- The bar by which one person lifts the front of a two-wheeled heater and pulls it along.
- Datum: x from the casing's front end, y from the centre plane, z from the ground.
- Seat: the top of a tank flange at z = 287, with 7 mm holes at x = 350 and 643, y = ±275. The flange runs out to y = ±292, and the tank's wall rises at ±247.
- A second handle occupies the same seat from x = 751 rearward.
- Casing: 400 mm across, axis at z = 625, with side flanges out to y = ±224. Hot gas leaves forward at x = 0.
- Axle at x = 990. The grip must be at least 850 mm ahead of it to keep the lift light.
- Load: 500 N upward at the grip.
- Nothing above z = 1,050.
- Outdoor use, wet gloves.
- 1,500 a year.

One tube can be seat, arms and grip: a U of 25.4 x 2 mm S355, bent, pierced and zinc-plated. All bends have a 50 mm radius, so one bending tool does them.

The sides lie flat on the flange, then rise steeply from x = 267 to a crossbar at x = 45, z = 900. That puts the grip 945 mm ahead of the axle and behind the mouth, out of the gas stream. There is 62 mm between bar and casing for a gloved hand, and the top is at 913 mm. The arms pass the casing's flanges with 38 mm to spare.

The worst section is at the front bolt, 305 mm behind the grip, where a 7 mm hole goes through the top and bottom of the tube. Each side takes 250 N: 250 × 305 / 496 mm³ = 154 MPa, against a yield of 355.

The part in CadQuery (millimetres):

```python
"""Front handle."""

import cadquery as cq

FLANGE_Z = 286
PAN_T = 1.2
TUBE_D, TUBE_WALL, TUBE_BEND, TUBE_Y = 25.4, 2, 50, 275
HANDLE_Z = FLANGE_Z + PAN_T + TUBE_D / 2
SPLIT_X, BOLT_HOLE = 750, 7
LONG_BOLT_X = (350, 643, 848)
FRONT_BOLT_X = LONG_BOLT_X[:2]
FRONT_HANDLE = [(SPLIT_X - 1, HANDLE_Z), (267, HANDLE_Z), (45, 900)]  # side views: x, z
SIDES = (-1, 1)


def bolt_places(xs):
    return [(x, s * TUBE_Y) for s in SIDES for x in xs]


def pipe(points, d, wall, bend):
    path = cq.Wire.makePolygon([cq.Vector(*p) for p in points]).fillet(bend)
    return (
        cq.Workplane("ZY", origin=points[0])
        .circle(d / 2)
        .circle(d / 2 - wall)
        .sweep(path)
    )


def hoop(side):
    """The corners of a U-shaped tube, from its side view."""
    return [(x, -TUBE_Y, z) for x, z in side] + [(x, TUBE_Y, z) for x, z in side[::-1]]


bolt_holes = (
    cq.Workplane("XY", origin=(0, 0, HANDLE_Z))
    .pushPoints(bolt_places(FRONT_BOLT_X))
    .circle(BOLT_HOLE / 2)
    .extrude(TUBE_D / 2 + 1, both=True)
)

result = pipe(hoop(FRONT_HANDLE), TUBE_D, TUBE_WALL, TUBE_BEND).cut(bolt_holes)
```
